- Holds the bush that guides one column of a lifting deck; 60 a year.
- Column: 24.4 mm, vertical, stroke 80 mm. It may lean a few tenths of a degree after welding.
- Bush: polymer, 25 × 28 × 12 mm, pressed in.
- Shelf: 12.7 mm thick with a 40 mm hole. M6 threads can lie on a 54 mm circle. The housing must shift ±1 mm to find its column before it is fixed.
- Screws are tightened from above, past a 34 mm wide bar centred over the column.
- That bar's underside comes down to 55 mm above the shelf's underside.
- At the top of the stroke a 44 mm disc on the column's foot must strike the housing, not the shelf, with up to 10 kN.
- Side load when braking: 0.6 kN.

A leaning column would bind in a long bore, so only the 12 mm bush touches it. It sits at the top, and below it the bore opens to 26.5 mm. Braking presses it with 600 / (25 × 12) = 2 MPa.

The 38 mm spigot has 1 mm all round in the shelf's hole. Four 8 mm holes give the M6 screws the same freedom; they sit 23.4 mm to either side of the bar's centre line, where a key gets past it. A 68 × 8 mm flange rests on the shelf.

The spigot stands 1.5 mm out below, so the disc strikes it first. The blow pulls each screw with 2.5 kN. At 55 mm overall, the top ends 1.4 mm under the lowered bar and serves as a last stop there.

Free-cutting bar is turned so that spigot, flange face and bore come from one chucking.

CAD program (CadQuery, mm):

```python
"""Guide housing. z = 0 is its lower end, 1.5 mm below the shelf's underside; the bar over the column runs along x."""

from math import cos, radians, sin
import cadquery as cq

T13 = 12.7
LEAD_IN = 0.5
BUSH_D = 28
GUIDE_PCD, GUIDE_D, GUIDE_L, GUIDE_FLANGE, SEAT_W = 54, 38, 55, 8, 34
GUIDE_BUSH_L = 12
GUIDE_FLOAT, GUIDE_PROUD = 1, 1.5  # each guide is centred on its column with a foil at half stroke; it stands out under the shelf
GUIDE_SPIGOT = T13 + GUIDE_PROUD
GUIDE_BUSH_Z, GUIDE_RELIEF_D = GUIDE_L - GUIDE_BUSH_L - LEAD_IN, 26.5


def circle_of(pcd, count, start=0):
    return [(pcd / 2 * cos(radians(start + 360 * k / count)), pcd / 2 * sin(radians(start + 360 * k / count))) for k in range(count)]


GUIDE_HOLES = [(x, y) for x, y in circle_of(GUIDE_PCD, 6) if abs(y) > SEAT_W / 2]


def make_guide_housing():
    """Its ends are the lift's hard stops: the disc on the column's foot meets the lower, and the bar (SEAT_W wide) the upper if the deck sinks too far."""
    flange = cq.Workplane("XY", origin=(0, 0, GUIDE_SPIGOT)).circle(68 / 2).extrude(GUIDE_FLANGE)
    return (
        cq.Workplane("XY")
        .circle(GUIDE_D / 2)
        .extrude(GUIDE_L)
        .union(flange)
        .faces(">Z").workplane(origin=(0, 0, GUIDE_L))
        .hole(GUIDE_RELIEF_D)
        .faces(">Z").workplane(origin=(0, 0, GUIDE_L))
        .hole(BUSH_D, GUIDE_L - GUIDE_BUSH_Z)
        .faces("<Z or >Z").edges()
        .chamfer(LEAD_IN)
        .faces(">Z").workplane(origin=(0, 0, GUIDE_L))
        .pushPoints(GUIDE_HOLES)
        .hole(6 + 2 * GUIDE_FLOAT)
    )


result = make_guide_housing()
```
